- The moving block of a 40 mm slide; it holds the root of a long, light arm.
- Datum: arm axis above the guides' middle; arm towards −X, Z up.
- Arm neck: 8 mm tube on the axis, ending at x = 9.6, with a flat facing +Y. Clamp access from +Y at x = −3.4 and 4.6. Its lines leave at the rear.
- Below: a 2 mm sole plate, 19 × 23.9 mm, top at z = −6.5, with M1.6 screws at (±5.5, 0). Four 3.8 mm screw heads stand 2 mm above it at (±2.75, ±8). Rail tops: z = −9.9, y = ±8; the rails are 3 mm wide. Under the sole each carries a guide block, 16 × 8 mm. The lines' clip stands on the floor at y = 0, 6.8 mm wide, top at z = −10.6; over the travel it passes under the block from x = −8.4 to the rear.
- Feed nut: 5 mm body, 6 long, flange at the rear; axis y = −9, z = 6.3. Its 3 mm screw runs forward through the block.
- Magnet, 2 × 1 mm, facing down at (11.4, 11.45).
- Pointer rod: 5 mm, M3 stud 4.3 long, at (0.5, 0), leaning 15° forward.
- Loads: 0.7 N·m from the arm, 25 N from the nut.
- Room: x −14 to 15, y ±14, z −11 to 13.
- 10 a year.

Every neighbour is located from this block, so it is milled from one piece of 6061-T6, 25.5 × 26 × 20.8 mm. The front face slopes by 18°.

The neck enters a bore 18.5 mm deep on its axis. With the pressure centred two thirds of that length apart, 0.7 N·m becomes a couple of about 57 N, light for aluminium. Two M3 set screws from +Y press on the neck's flat and stop it turning or sliding. Behind it the bore narrows to 6.4 mm, and its rear edge is chamfered for the lines.

The sole lies in a pocket under the block, with clearance for the four screw heads, so these screws need no holes from the top. The pocket leaves side walls of 0.85 mm, which carry no load.

The nut's seat is 5.2 mm for a 5 mm body: the nut can centre itself on its screw before it is bonded. The rod's seat is sunk square to its 15° lean, so its shoulder bears all round.

The part in build123d (millimetres):

```python
"""Carriage. The brief's datum lies at (17.4, 0, 17) here; the axes point the same way."""

import math
from build123d import *

M2_BORE = 4.2
AXIS_Z = 17
BED_Z = 4.5
RAIL_Y = 8
BLOCK_X, BLOCK_L, BLOCK_W, BLOCK_TOP, BLOCK_HOLES = 17.4, 16, 8, 4, 5.5
BLOCK_SCREWS = [(BLOCK_X + a * BLOCK_HOLES / 2, s * RAIL_Y) for s in (-1, 1) for a in (-1, 1)]
CARRIAGE_X, CARRIAGE_W, CARRIAGE_Z, CARRIAGE_TOP, WEDGE, RAIL_NOTCH = (5, 30.5), 26, 6.2, 27, 18, (3.8, 1.3)
SOLE_Z, SOLE_T, SOLE_ROOM, HEAD_ROOM = BED_Z + BLOCK_TOP, 2, (19.4, 24.3, 1.6), 2.3  # guide blocks and sole lie in a pocket under the carriage
SOLE_SCREWS = [(BLOCK_X + s * 5.5, 0) for s in (-1, 1)]
NECK_D = 8
NECK_END = 27
NECK_EXIT = 6.4
NECK_SCREW_XS = (14, 22)
EXIT_CHAMFER = 0.8
SPINDLE_AT = (-9, 23.3)
SPINDLE_CLEAR = 3.6
NUT_L = 6
NUT_SEAT = 5.2
MAGNET_AT = (28.8, 11.45)
MAGNET_SEAT = (2.1, 1.05)
ROD_X = 17.9
ROD_LEAN = 15
ROD_SEAT = 5.2
ROD_SINK = 0.8
STUD_D = 3
ROD_HOLE = 7
ALONG_X = Plane.YZ.location
ON_ROD = Pos(ROD_X, 0, CARRIAGE_TOP) * Rot(0, -ROD_LEAN, 0) * Pos(0, 0, -ROD_SINK)
ON_SPINDLE = Pos(0, *SPINDLE_AT) * ALONG_X


def radial(x, angle, r):
    """A place on the arm's round, Z pointing outward."""
    return Pos(x, 0, 0) * Rot(-angle, 0, 0) * Pos(0, 0, r)


def turned(*points):
    """A body of revolution about Z through (radius, z) points."""
    with BuildPart() as body:
        with BuildSketch(Plane.XZ):
            Polygon(*points, align=None)
        revolve(axis=Axis.Z)
    return body.part


def pin(d, z0, z1):
    return turned((0, z0), (d / 2, z0), (d / 2, z1), (0, z1))


def carriage_notches():
    """For both rails, and at the back for the lines' clip."""
    with BuildSketch() as notches:
        with Locations(*[(BLOCK_X, s * RAIL_Y) for s in (-1, 1)]):
            Rectangle(2 * BLOCK_L, RAIL_NOTCH[0])
        with Locations((CARRIAGE_X[1], 0)):
            Rectangle(BLOCK_L - 4, BLOCK_W)
    return notches.sketch


def sole_room():
    with BuildSketch() as room:
        with Locations((BLOCK_X, 0)):
            RectangleRounded(*SOLE_ROOM)
    return room.sketch


def neck_screws(r):
    return [Pos(0, 0, AXIS_Z) * radial(x, 90, r) for x in NECK_SCREW_XS]


(front, rear), ceiling = CARRIAGE_X, SOLE_Z + SOLE_T
with BuildPart() as carriage:
    with BuildSketch(Plane.XZ):
        Polygon((front, CARRIAGE_Z), (rear, CARRIAGE_Z), (rear, CARRIAGE_TOP), (front + (CARRIAGE_TOP - CARRIAGE_Z) * math.tan(math.radians(WEDGE)), CARRIAGE_TOP), align=None)
    extrude(amount=CARRIAGE_W / 2, both=True)
    extrude(sole_room(), ceiling, mode=Mode.SUBTRACT)
    extrude(carriage_notches(), CARRIAGE_Z + RAIL_NOTCH[1], mode=Mode.SUBTRACT)
    with Locations(Pos(0, 0, AXIS_Z) * ALONG_X):
        add(pin(NECK_D, front, NECK_END), mode=Mode.SUBTRACT)
        add(turned((0, NECK_END), (NECK_EXIT / 2, NECK_END), (NECK_EXIT / 2, rear - EXIT_CHAMFER), (NECK_EXIT / 2 + EXIT_CHAMFER, rear), (0, rear)), mode=Mode.SUBTRACT)
    with Locations(ON_SPINDLE):
        add(pin(SPINDLE_CLEAR, front, rear), mode=Mode.SUBTRACT)
        add(pin(NUT_SEAT, rear - NUT_L - 0.5, rear), mode=Mode.SUBTRACT)
    with Locations(*BLOCK_SCREWS):
        add(pin(M2_BORE, ceiling, ceiling + HEAD_ROOM), mode=Mode.SUBTRACT)
    with Locations(*SOLE_SCREWS):
        add(pin(1.6, ceiling, AXIS_Z), mode=Mode.SUBTRACT)
    with Locations(*neck_screws(0)):
        add(pin(3, 0, CARRIAGE_W), mode=Mode.SUBTRACT)
    with Locations(ON_ROD):
        add(pin(ROD_SEAT, 0, ROD_SEAT), mode=Mode.SUBTRACT)
        add(pin(STUD_D, -ROD_HOLE, 0), mode=Mode.SUBTRACT)
    with Locations((*MAGNET_AT, CARRIAGE_Z)):
        add(pin(MAGNET_SEAT[0], 0, MAGNET_SEAT[1]), mode=Mode.SUBTRACT)

result = carriage.part
```
